Two spray lances on a drone swing in mirror. A servo turns this gear, which turns an equal brass gear beside it; each gear also cranks one lance through a link.

- Centre distance: 46 mm, ratio 1:1, turning to and fro over 126 degrees.
- Servo output: 7 mm hexagon, 6.8 mm high above its seat, with an M4 thread in its end. The retaining screw's flange is 9.4 mm across, its head 2.2 mm high.
- Crank pin: M3 screw on a 12 mm radius, 71 degrees clockwise from the line to the mating gear, seen from the link's side, when a tooth points at the mate.
- The link's ball rests 12 mm above the servo's seat. Its 6.5 mm shank, centred 15 mm above the seat, sweeps close to the gear's axis.
- Housing: 25.5 mm radius.
- Peak torque: 2.4 N m. Damp, lightly greased. 100 a year.

Equal gears at 46 mm centres suit module 1 with 46 teeth. The 48 mm tip diameter clears the housing by 1.5 mm all round.

Peak tooth force is 2.4 N m / 23 mm = 104 N. On a 10 mm face that is about 26 MPa at the tooth's root, so 6061-T6 is ample, and it runs against brass rather than its own kind.

The gear is 10 mm thick, leaving 2 mm under the link's ball for a spacer. A screw head on top would come within a millimetre of the link's shank, so it sits in a recess 10 mm across and 3 mm deep. The screw's flange covers the hexagon's corners and bears on the ledge round them.

The blank is turned, the teeth are hobbed and the hexagon is broached with 0.04 mm of play. The M3 crank hole goes right through.

The model, in build123d:

```python
"""Drive gear."""

import functools
import math
from collections import namedtuple
from build123d import *

GEAR_MODULE = 1
GEAR_TEETH = 46
GEAR_T = 10
GEAR_BACKLASH = 0.12
CRANK_R = 12
CRANK_POSE = 19
SERVO_HEX = 7
PORT_PITCH = 1
VALVE_THREAD = 14
DRAIN_THREAD = 20
COARSE = {VALVE_THREAD: 2, DRAIN_THREAD: 2.5}
Metric = namedtuple("Metric", "pitch clear head button dome key nut")
M = {3: Metric(0.5, 3.4, 5.5, 5.7, 1.65, 2.5, 5.5), 4: Metric(0.7, 4.5, 7, 7.6, 2.2, 3, 7), 5: Metric(0.8, 5.5, 8.5, 9.5, 2.75, 4, 8), 6: Metric(1, 6.6, 10, 10.5, 3.3, 5, 10)}
Z = Vector(0, 0, 1)
CUT = Mode.SUBTRACT
Bore = namedtuple("Bore", "d at way depth kind mouth", defaults=["drill", 0])  # kind: drill, flat, ream or tap; mouth: the diameter of its countersink


def sin(degrees):
    return math.sin(math.radians(degrees))


def cos(degrees):
    return math.cos(math.radians(degrees))


def tan(degrees):
    return math.tan(math.radians(degrees))


def polar(radius, degrees):
    return radius * cos(degrees), radius * sin(degrees)


def pitch_of(d):
    return M[d].pitch if d in M else COARSE.get(d, PORT_PITCH)


def outline(points, plane=Plane.XY, radius=0):
    """A polygon on a plane. A third number on a point rounds that corner."""
    corners = [tuple(p[:2]) for p in points]
    if sum(a[0] * b[1] - a[1] * b[0] for a, b in zip(corners, corners[1:] + corners[:1])) < 0:
        corners.reverse()
    with BuildSketch(plane) as sketch:
        Polygon(*corners, align=None)
        for point in points:
            if size := point[2] if len(point) > 2 else radius:
                fillet(sketch.vertices().sort_by_distance((*point[:2], 0))[0], size)
    return sketch.sketch


def turned(profile, axis=Axis.Z, mode=Mode.ADD):
    """Revolves (diameter, place along the axis) pairs."""
    plane = Plane(axis.position, x_dir=axis.direction, z_dir=Plane(axis.position, z_dir=axis.direction).x_dir)
    revolve(outline([(along, d / 2) for d, along in profile], plane), axis, mode=mode)


def drilled(holes):
    """Threads stand at their major diameter, with three pitches of tap drill under them; a reamed hole is drilled a millimetre deeper."""
    holes = list(holes)
    pilots = [hole._replace(d=hole.d - pitch_of(hole.d), depth=hole.depth + 3 * pitch_of(hole.d)) for hole in holes if hole.kind == "tap"]
    pilots += [hole._replace(d=hole.d - 0.2, depth=hole.depth + 1) for hole in holes if hole.kind == "ream"]
    for tools in filter(None, (holes, pilots)):
        add([Solid.make_cylinder(hole.d / 2, hole.depth, Plane(hole.at, z_dir=hole.way)) for hole in tools], mode=CUT)
    for hole in holes:
        if hole.mouth:
            add(Solid.make_cone(hole.mouth / 2, hole.d / 2 - 0.1, (hole.mouth - hole.d) / 2 + 0.1, Plane(hole.at, z_dir=hole.way)), mode=CUT)


@functools.cache
def gear_outline():
    """Involute teeth at 20 degrees, one of them on +x."""
    pitch_r = GEAR_MODULE * GEAR_TEETH / 2
    base_r, root_r = pitch_r * cos(20), pitch_r - 1.25 * GEAR_MODULE

    def half_tooth(r):
        angle = math.acos(base_r / r)
        return math.degrees((math.pi * GEAR_MODULE - 2 * GEAR_BACKLASH) / (4 * pitch_r) + tan(20) - math.radians(20) - math.tan(angle) + angle)

    radii, step = (root_r, pitch_r, pitch_r + GEAR_MODULE), 360 / GEAR_TEETH
    edges = []
    for k in range(GEAR_TEETH):
        rise, fall = ([polar(r, k * step + side * half_tooth(r)) for r in radii] for side in (-1, 1))
        edges += [Edge.make_three_point_arc(*rise), Edge.make_line(rise[-1], fall[-1]), Edge.make_three_point_arc(*fall[::-1]),
                  Edge.make_line(fall[0], polar(root_r, (k + 1) * step - half_tooth(root_r)))]
    return Face(Wire(edges))


GEAR_BORE = {True: [(10, GEAR_T), (10, GEAR_T - 3), (SERVO_HEX, GEAR_T - 3), (SERVO_HEX, 0)], False: [(10, GEAR_T), (10, 5.8), (5.1, 5.8), (5.1, 0)]}


def gear_turn(driving):
    """The driving gear has a tooth toward its mate, the other a gap."""
    return 0 if driving else 180 / GEAR_TEETH


def crank_hole(driving):
    side = -1 if driving else 1
    return Bore(3, (*polar(CRANK_R, -90 - side * CRANK_POSE - gear_turn(driving)), GEAR_T), -Z, GEAR_T + 1, "tap")


driving = True

with BuildPart() as gear:
    extrude(gear_outline(), GEAR_T)
    turned([(0, GEAR_T), *GEAR_BORE[driving], (0, 0)], mode=CUT)
    if driving:  # fits the servo's hexagon
        with BuildSketch():
            RegularPolygon(SERVO_HEX / 2 + 0.02, 6, major_radius=False)
        extrude(amount=GEAR_T, mode=CUT)
    drilled([crank_hole(driving)])

result = gear.part
```
